Two of these carry the front rotors of a one-seat electric multicopter, one on each side. The same part should fit left and right.

The datum is the rotors' vertical axis. Two motors clamp round the arm there, one above and one below, in blocks bored 50 mm and 68 mm wide along the arm. A 4 mm dowel enters from the front and another from the back, on the axis, each 4 mm deep from the surface.

The inboard end is 556 mm from the datum. A sleeve of 45.42 mm diameter is bonded 80 mm into it, with an M6 bolt fore and aft, 45 mm from that end.

The pair lifts up to 1,120 N and hovers at 2,000 to 2,220 rpm. Motor leads will be tied along the outside. Sun, rain and trailer knocks are normal. 200 a year.

I start from a plain round tube, because the motor blocks clamp on 50 mm and leads tie easily to a smooth surface. It is drawn 4130 steel, normalised, 50 x 2.5 mm.

The inboard bore is opened from 45 to 45.5 mm over 80.5 mm, which leaves a thin, even gap for the sleeve's bond. At the bottom of that bore the lift's lever is 475 mm. The bending is 533 N m on 3,856 mm³, or 138 MPa, well under yield.

Stiffness is the real concern, and it sets the material. In aluminium I estimate that the arm twists with its motors at about 35 Hz, and hover is 33 to 37 Hz. That leaves no margin against resonance in hover, and balanced propellers only weaken the shaking. A larger tube won't go into the 50 mm blocks. A 5 mm aluminium wall is 1.7 times as stiff, for 46 Hz at best, a speed that the rotors reach near full lift.

Steel's shear modulus is 80 GPa against 27, so the same tube is three times as stiff in twist. The sleeve and the tube on its other half twist along with the arm, so I ask their designers for the same steel, at unchanged sizes. With all three in steel my estimate is 35 x √3, or 60 Hz, less a little for the frame's own give: well above hover. It still calls for balanced propellers and a tap test. The price is weight: 1.9 kg an arm, where aluminium is 0.7 kg, and the sleeve and the other tube gain too.

Holes for the bolt and both dowels are in the neutral plane. Being alike front and back, they let one part serve both sides. The tube runs 90 mm past the axis. It is sawn, bored, drilled and plated with black zinc-nickel, which keeps off rust and suits the aluminium blocks. The sleeve's bore is masked for the bond, and the rest of the inside is waxed once the sleeve is in.

CAD program (FreeCAD, mm):

```python
"""Front arm."""

import FreeCAD as App
import Part
from FreeCAD import Vector

M6_CLOSE = 6.2
ROTOR_X = 1025
ARM_D = 50
ARM_WALL = 2.5  # of 4130 steel: in aluminium the arm would twist in resonance with hover
ARM_TIP = 90
FRONT_JOINT = 469
SOCKET_D = 45.5
SOCKET_L = 80.5
SLEEVE_BOLT = 45
PIN_HOLE = 4.1
FORE = Vector(0, 1, 0)
RIGHT = Vector(1, 0, 0)


def keyed_tube(first, last, sockets, pins):
    """Arm stock along x, bored for a sleeve at the ends (x, side), with holes for the sleeves' bolts and for dowels (x, side) in its neutral plane."""
    start = Vector(first, 0, 0)
    tube = Part.makeCylinder(ARM_D / 2, last - first, start, RIGHT)
    tube = tube.cut(Part.makeCylinder(ARM_D / 2 - ARM_WALL, last - first, start, RIGHT))
    for x, side in sockets:
        tube = tube.cut(Part.makeCylinder(SOCKET_D / 2, SOCKET_L, Vector(x, 0, 0), RIGHT * -side))
    for x, side in sockets:
        tube = tube.cut(Part.makeCylinder(M6_CLOSE / 2, ARM_D, Vector(x - side * SLEEVE_BOLT, ARM_D / 2, 0), FORE * -1))
    for x, side in pins:
        tube = tube.cut(Part.makeCylinder(PIN_HOLE / 2, 2 * ARM_WALL, Vector(x, side * ARM_D / 2, 0), FORE * -side))
    return tube


def arm_sizes(joint):
    """The origin lies on the rotors' axis."""
    return joint - ROTOR_X, ARM_TIP, [(joint - ROTOR_X, -1)], [(0, 1), (0, -1)]


result = keyed_tube(*arm_sizes(FRONT_JOINT))
Part.show(result)
```
